- Soft tread of a baby toy's foot, made to be felt, pressed and chewed. The opposite foot has wavy lines; this one should feel clearly different.
- 150,000 a year, in a colour that may change from year to year.
- Datum: middle of the tread's lower edge.
- Behind it lies a hard ABS plate, 1.6 mm thick. It has eight holes, 2.6 mm at the front and 4.4 mm at the back, at ±4.5 mm across and 5.3 up, ±9.5 and 14.3, ±10.5 and 23.3, ±7.5 and 32.8.
- The foot's opening is 29.4 mm wide and 38 high, egg-shaped; the plate's front lies 1.8 mm behind the foot's front edge.
- A test pulls at it with 90 N. Nothing may tear off.

It has to be soft, safe to chew and impossible to peel, so TPE is moulded straight onto the hard plate. The colour is in the material, and a change needs no new mould.

The tread is 2.3 mm thick and stands 0.5 mm proud of the foot's edge, where a finger meets it first. It leaves 0.1 mm to the opening all round, and its front edge is rounded by 0.5 mm.

The plastic runs through the plate's eight holes and fills their wide ends. These rivets share 42 mm², so a 90 N pull spread evenly over them stresses them to 2.1 MPa even without any bond. But the tread is soft, and a pull at one ring falls mostly on the nearest rivet: 90 N on its 5.3 mm² would be 17 MPa, and soft TPE tears at about 5 to 10 MPa. So the bond has to carry too: the TPE must be a grade made to bond to ABS, and the 90 N pull is still to be tried at a single ring and at the tread's edge.

For the feel there are six separate rings, 6 to 12 mm across. Each is a round bead that rises 1.1 mm, with no sharp edge for gums and no loose tip to bite off.

The part in CadQuery (millimetres):

```python
"""Left sole. The origin lies 4.2 mm below the middle of the tread's lower edge; y points up, z out of the foot."""

import cadquery as cq

SOLE_D = 58.5
SOLE = [(0, 4.2), (6.5, 5.2), (11, 9), (13.6, 16), (14.6, 27.5), (13.5, 37), (10.7, 40.4), (6, 41.6), (0, 42)]
SOLE_CORE = (54.6, 56.2, 1.4)  # the stiff plate that a sole is moulded on: from, to, beyond the sole
SOLE_RIVETS = [(4.5, 9.5), (9.5, 18.5), (10.5, 27.5), (7.5, 37)]  # across (both sides), height
SOLE_RIVET_D = (2.6, 4.4)  # under the tread, at the back
SOLE_RINGS = [(5.2, 32.2, 6.1), (-7.5, 32.6, 3.5), (-4.5, 22.7, 4.9), (7.4, 18.8, 4.3), (-6, 12.9, 3.2), (1.9, 10.3, 3)]  # across, height, radius
SOLE_BEAD = 1.2


def sole_rivets():
    """Where the soft plastic runs through the core, into countersinks on its back."""
    d0, d1, _ = SOLE_CORE
    neck, head = (d / 2 for d in SOLE_RIVET_D)
    rivet = (
        cq.Workplane("XZ", origin=(0, 0, d0 - SOLE_D))
        .polyline([(0, 0), (head, 0), (head - 0.02, 0.4), (neck, d1 - d0), (0, d1 - d0)])
        .close()
        .revolve(360, (0, 0), (0, 1))
    )
    return [rivet.translate((s * x, z, 0)) for x, z in SOLE_RIVETS for s in (1, -1)]


def sole_plate():
    """Its tread lies on z = 0."""
    left = [(-x, z) for x, z in reversed(SOLE)]
    plate = (
        cq.Workplane("XY")
        .spline(SOLE, tangents=[(1, 0), (-1, 0)], scale=False)
        .spline(left, tangents=[(-1, 0), (1, 0)], scale=False)
        .wire()
        .extrude(SOLE_CORE[1] - SOLE_D)
        .edges(">Z")
        .fillet(0.5)
    )
    for rivet in sole_rivets():
        plate = plate.union(rivet)
    return plate


def make_left_sole():
    sole = sole_plate()
    for x, z, r in SOLE_RINGS:
        ring = cq.Solid.makeTorus(r - SOLE_BEAD, SOLE_BEAD, cq.Vector(x, z, -0.1))
        sole = sole.union(cq.Workplane(obj=ring))
    return sole


result = make_left_sole()
```
